- A low shelf under a field robot, for a strapped-down tool roll of up to 5 kg.
- It rests on two level steel bars, each 40 mm wide, with centrelines 260 mm apart.
- Four uprights stand at the bars' ends. The gap between them, along the bars, is 260 mm.
- Each bar has two 3.4 mm pilot holes for 4.2 mm tapping screws, 80 mm either side of the middle. The bars are welded, so expect the holes to be off by a few tenths.
- It goes in from one end, between the uprights.
- Wet, muddy surroundings.
- 20 needed a year.

A flat plate is enough for a strapped load, and water runs off its edges. I cut it by laser from 2 mm 5052-H32, which stands up to wet and mud.

It measures 292 × 248 mm. The width leaves 6 mm to the uprights on each side, so it slides in past weld spatter. The length stops 4 mm short of each bar's outer edge, so nothing sticks out. The corners have a 6 mm radius.

The bars leave 220 mm unsupported. With 50 N in the middle the stress is 50 × 220 / 4 / 165 mm³ = 17 MPa, and the plate sags about 1 mm.

Four 5 mm holes on a 260 × 160 mm pattern give the 4.2 mm screws 0.4 mm of play all round for the welded bars. There is no rim, so loose tools would slide off; the strap is needed.

The part in FreeCAD (millimetres):

```python
"""Tray."""

import FreeCAD as App
import Part
from FreeCAD import Vector

DOWN = Vector(0, 0, -1)


def corners(a, b, z=0):
    return [Vector(i * a, j * b, z) for i in (-1, 1) for j in (-1, 1)]


TUBE = 40
SKIN_T = 2
HANGER_XS = (-110, 150)
HANGER_Y = 150
HANGER_PILOTS = (-80, 80)
TRAY_SPAN = HANGER_XS[1] - HANGER_XS[0]
TRAY_L, TRAY_W = TRAY_SPAN + TUBE - 8, 2 * HANGER_Y - TUBE - 12
TRAY_SCREWS = corners(TRAY_SPAN / 2, HANGER_PILOTS[1], SKIN_T)
BASE_R = 6


def holes(shape, points, way, d, depth):
    return shape.cut([Part.makeCylinder(d / 2, depth, p, way) for p in points])


tray = Part.makeBox(TRAY_L, TRAY_W, SKIN_T, Vector(-TRAY_L / 2, -TRAY_W / 2, 0))
tray = tray.makeFillet(BASE_R, [e for e in tray.Edges if abs(e.CenterOfMass.z - SKIN_T / 2) < 1e-6])
tray = holes(tray, TRAY_SCREWS, DOWN, 5, SKIN_T)

result = tray
Part.show(result)
```
